- Keeps dust off the condenser fins of a benchtop chiller; about 180 m³/h passes through it.
- It stands in a removable front grille. Datum: the grille's inner face and the top of its bottom flange.
- Grille: 186 mm wide inside; side channels 12 mm deep, whose lips cover 6 mm at each side; open at the top.
- Air slots in the grille run from 17.5 to 263.5 mm up. A hand notch in its top edge, 87 mm wide, comes down to 303.5 mm up.
- The fascia's lower edge hangs 296 mm up, 14 mm behind the grille's inner face. Air must not slip over the top of the filter.
- The user tips the grille forward, draws the filter upward with one finger, washes it and puts it back. No tools.
- Room air up to 30 °C. 2,000 a year, plus spares.

Washing and airflow call for open-cell polyurethane foam. A steel-rule die cuts it from sheet, and 12 mm is the channel's depth, and well within what such a die cuts cleanly.

The pad is 185 mm wide, 0.5 mm of play a side, so it slides but stays under the channel lips by about 5.5 mm. It is 298.5 mm high. That laps the fascia's edge by 2.5 mm, so air has no straight way over the top. But the lap alone wouldn't keep air from slipping over: the pad's back is 12 mm behind the grille's inner face and the fascia 14 mm, so air from the hand notch would get down the 2 mm gap between them unfiltered. So a strip of the same foam, 172 mm long, 10 mm high and 4 mm thick, is glued waterproof along the top of the pad's back. Pad and strip are 16 mm thick together and the fascia squeezes them to 14 mm, so air that comes this way has to go through foam. The strip ends 3 mm above the finger hole and slides between the channel lips, which are 174 mm apart; at each end a slit of about 1 mm stays open, beside and behind the lip. After washing, the pad goes back with the strip at the top and to the rear. Corners have a 4 mm radius.

A 14 mm finger hole sits 20 mm below the top edge, 278.5 mm up. Its lower edge is 8 mm above the highest slot, so it faces plain sheet and air can't go straight through it.

CAD program (CadQuery, mm):

```python
"""Filter. Origin: middle of the face that lies on the grille; Y points down, Z to the rear. FLOOR and FILTER_Z count from the bench."""

import cadquery as cq

SKIN = 1
BASE_T = 2.5
FOOT_H = 14
FLOOR = FOOT_H + BASE_T
GRILLE_HALF = 94
FILTER_T, FILTER_Z = 12, (FLOOR + SKIN, 316)
FILTER = 2 * (GRILLE_HALF - SKIN) - 1, FILTER_Z[1] - FILTER_Z[0], 4
FINGER_D, FINGER_Y = 14, 20 - FILTER[1] / 2  # the hole that it is drawn by
STRIP = 172, 10, 4  # of the same foam, glued along the top of the back; it fills the gap to the fascia

width, length, corner_r = FILTER

strip = cq.Workplane("XY", origin=(0, (STRIP[1] - length) / 2, FILTER_T)).box(*STRIP, centered=(True, True, False))

pad = (
    cq.Workplane("XY")
    .box(width, length, FILTER_T, centered=(True, True, False))
    .edges("|Z")
    .fillet(corner_r)
    .faces(">Z")
    .workplane(origin=(0, FINGER_Y, 0))
    .hole(FINGER_D)
    .union(strip)
)

result = pad
```
